Fitters reach the cable clamps inside a welding robot's turret through a window in its side. The window needs a cover that stands up to spatter and an occasional knock.

The turret is an aluminium casting with a raised, milled pad, 128 × 81 mm, its corners rounded to about 7 mm. In the middle of the pad is the window, 94 × 54 mm. Four M5 threads lie round the same centre, 109 mm apart along the pad and 62 mm across. The pad is upright, and the cover turns with it at up to 150°/s. Nothing is mounted on it. One per robot makes 300 a year.

The pad is flat, so the cover can be too: one laser-cut blank of DC01, tumbled to take the sharpness off its edges, with no bending and no tool to pay for.

I make it 127 × 80 mm, about half a millimetre inside the pad all round. It then never overhangs the casting, where it could catch a cable or a sleeve. It laps the window by 16.5 mm at the ends and 13 mm above and below, enough for the screws to stand on solid metal.

At 3.04 mm it stays flat under a knock and needs no ribs. The four holes are 5.5 mm for M5 screws, 9 mm from the edges, and the corners have a radius of 7 mm to follow the pad.

The part in FreeCAD (millimetres):

```python
"""Turret hatch."""

import FreeCAD as App
import Part
from FreeCAD import Vector

HATCH_SIZE = (127, 80)
SHEET = 3.04
COVER_T = SHEET
CLEAR = {3: 3.4, 4: 4.5, 5: 5.5, 6: 6.6, 8: 9, 10: 11, 12: 13}


def grid(along, across):
    return [(u * along / 2, v * across / 2) for u in (-1, 1) for v in (-1, 1)]


def oblong(width, height, r, t):
    """A rectangular plate with round corners."""
    plate = Part.makeBox(width, height, t, Vector(-width / 2, -height / 2, 0))
    corners = [e for e in plate.Edges if e.BoundBox.ZLength > t / 2]
    return plate.makeFillet(r, corners)


HATCH_SCREWS = (109, 62)
holes = [Part.makeCylinder(CLEAR[5] / 2, COVER_T + 1.5, Vector(x, y, -0.5)) for x, y in grid(*HATCH_SCREWS)]

piece = oblong(*HATCH_SIZE, 7, COVER_T).cut(holes)

result = piece
Part.show(result)
```
